- Upper half of the controller case on a prosthesis wearer's forearm.
- Datum: case centre; X toward the hand, Z away from the arm. The lower half meets it at z −4.
- Circuit board: 54 × 32 mm, top at z −1, parts up to 5 mm high. Posts below it carry 2.2 mm tapping screws at x −23.5 and 12, y ±12.5, whose tips reach z 4.4.
- Cable sleeve at the hand end: neck 24 × 7.4 mm, with a groove from x 28.9 to 30.6 for the case wall.
- Rubber hinge strips: 55 mm long, 1.6 mm thick, centred on z −3.5, leave both long sides and need 0.25 mm of squeeze. From x −20.7 to −14.3 they carry sliding leads and must not be squeezed.
- Push button: 5 mm, at x 20.5, y 9, flange 7 mm across with its top at z 3.1; it needs 0.5 mm of free lift.
- Light pipe: 2 mm, press fit, at x 19, y −10.
- Room: 66 × 40 mm, up to z 8. Sleeves slide over it.
- 200 a year.

Two hundred a year does not repay an injection mould with side openings, so the cover is sintered in PA12 with a 1.4 mm wall. It measures 61 × 36 mm and its top is at z 6, which leaves 5.6 mm above the board. The long upper edges have a 4 mm radius, so sleeves slide over.

Four bosses reach down to the board's top face. The screws from below clamp the board between them and the posts, and hold the case shut. Their 1.75 mm pilot holes stop 1 mm under the outer face.

The long sides end at z −2.95 over the hinge strips, which gives the 0.25 mm squeeze. Over the sliding leads they are cut back to z −2.7, level with the strip. The end wall is open 24.4 mm wide and drops into the sleeve's groove.

The button sits in a shallow dish, 1.2 mm deep, so it is found by touch. A boss behind the dish restores the wall and stops the button's flange at z 3.6. The light pipe's hole is printed small and reamed for its press fit.

The part in FreeCAD (millimetres):

```python
"""Pod cover."""

import math

import FreeCAD as App
import Part
from FreeCAD import Vector

NYLON_PRESS = 0.02
REAM_STOCK = 0.01
POD_L = 61
POD_W = 36
POD_SEAM = -4
POD_TOP = 6
POD_WALL = 1.4
POD_R = 4
BUTTON_AT = (20.5, 9)
BUTTON_D = 5
LAMP_AT = (19, -10)
LAMP_D = 2
POD_SCREWS = [(x, y) for x in (-23.5, 12) for y in (-12.5, 12.5)]
BOARD = (54, 32, 1)
BOARD_Z = -2
HINGE_Z = -3.5
HINGE_T = 1.6
HINGE_L = 55
HINGE_SQUEEZE = 0.25
FLEX_X = -17.5
FLEX_PITCH = 3.2


def both(half):
    return (-half, half)


def block(xs, ys, zs):
    low, high = zip(xs, ys, zs)
    return Part.makeBox(*(b - a for a, b in zip(low, high)), Vector(*low))


def rod(d, start, end):
    a, b = Vector(*start), Vector(*end)
    return Part.makeCylinder(d / 2, (b - a).Length, a, b - a)


def pillow(xs, width, zs, corner, edge):
    """A case with its long upper edges rounded, and a blend that runs over them round each end."""
    x, y = xs[0], width / 2
    bottom, top = zs
    bend = edge * (1 - math.sqrt(0.5))
    right_low = Vector(x, y, bottom)
    right_high = Vector(x, y, top - edge)
    top_right = Vector(x, y - edge, top)
    top_left = Vector(x, -y + edge, top)
    left_high = Vector(x, -y, top - edge)
    left_low = Vector(x, -y, bottom)
    profile = Part.Wire([
        Part.LineSegment(left_low, right_low).toShape(),
        Part.LineSegment(right_low, right_high).toShape(),
        Part.Arc(right_high, Vector(x, y - bend, top - bend), top_right).toShape(),
        Part.LineSegment(top_right, top_left).toShape(),
        Part.Arc(top_left, Vector(x, -y + bend, top - bend), left_high).toShape(),
        Part.LineSegment(left_high, left_low).toShape(),
    ])
    case = Part.Face(profile).extrude(Vector(xs[1] - xs[0], 0, 0))
    rims = [e for e in case.Edges if e.BoundBox.XLength < 0.01 and e.CenterOfMass.z > bottom + 0.01]
    return case.makeFillet(corner, rims)


cover = pillow(both(POD_L / 2), POD_W, (POD_SEAM, POD_TOP), 2.5, POD_R)
cover = cover.cut(pillow(both(POD_L / 2 - POD_WALL), POD_W - 2 * POD_WALL, (POD_SEAM, POD_TOP - POD_WALL), 1, POD_R - POD_WALL))
cover = cover.cut(block((POD_L / 2 - 2, POD_L), both(12.2), (POD_SEAM, 3.9)))
cover = cover.cut(block(both(HINGE_L / 2 + 0.1), both(POD_W), (POD_SEAM, HINGE_Z + HINGE_T / 2 - HINGE_SQUEEZE)))
cover = cover.cut(block([FLEX_X + x for x in both(FLEX_PITCH)], both(POD_W), (POD_SEAM, HINGE_Z + HINGE_T / 2)))  # no squeeze where the leads slide
for x, y in POD_SCREWS:
    cover = cover.fuse(rod(4.6, (x, y, BOARD_Z + BOARD[2]), (x, y, POD_TOP - POD_WALL + 0.2))).removeSplitter()
    cover = cover.cut(rod(1.75, (x, y, BOARD_Z), (x, y, POD_TOP - 1)))
cover = cover.fuse(rod(BUTTON_D + 5, (*BUTTON_AT, POD_TOP - 2.4), (*BUTTON_AT, POD_TOP - 1))).removeSplitter()
cover = cover.cut(Part.makeSphere(12.2, Vector(*BUTTON_AT, POD_TOP + 11)))
cover = cover.cut(rod(BUTTON_D + 0.4, (*BUTTON_AT, 0), (*BUTTON_AT, POD_TOP)))
cover = cover.cut(rod(LAMP_D - NYLON_PRESS - REAM_STOCK, (*LAMP_AT, 0), (*LAMP_AT, POD_TOP)))

result = cover.removeSplitter()
Part.show(result)
```
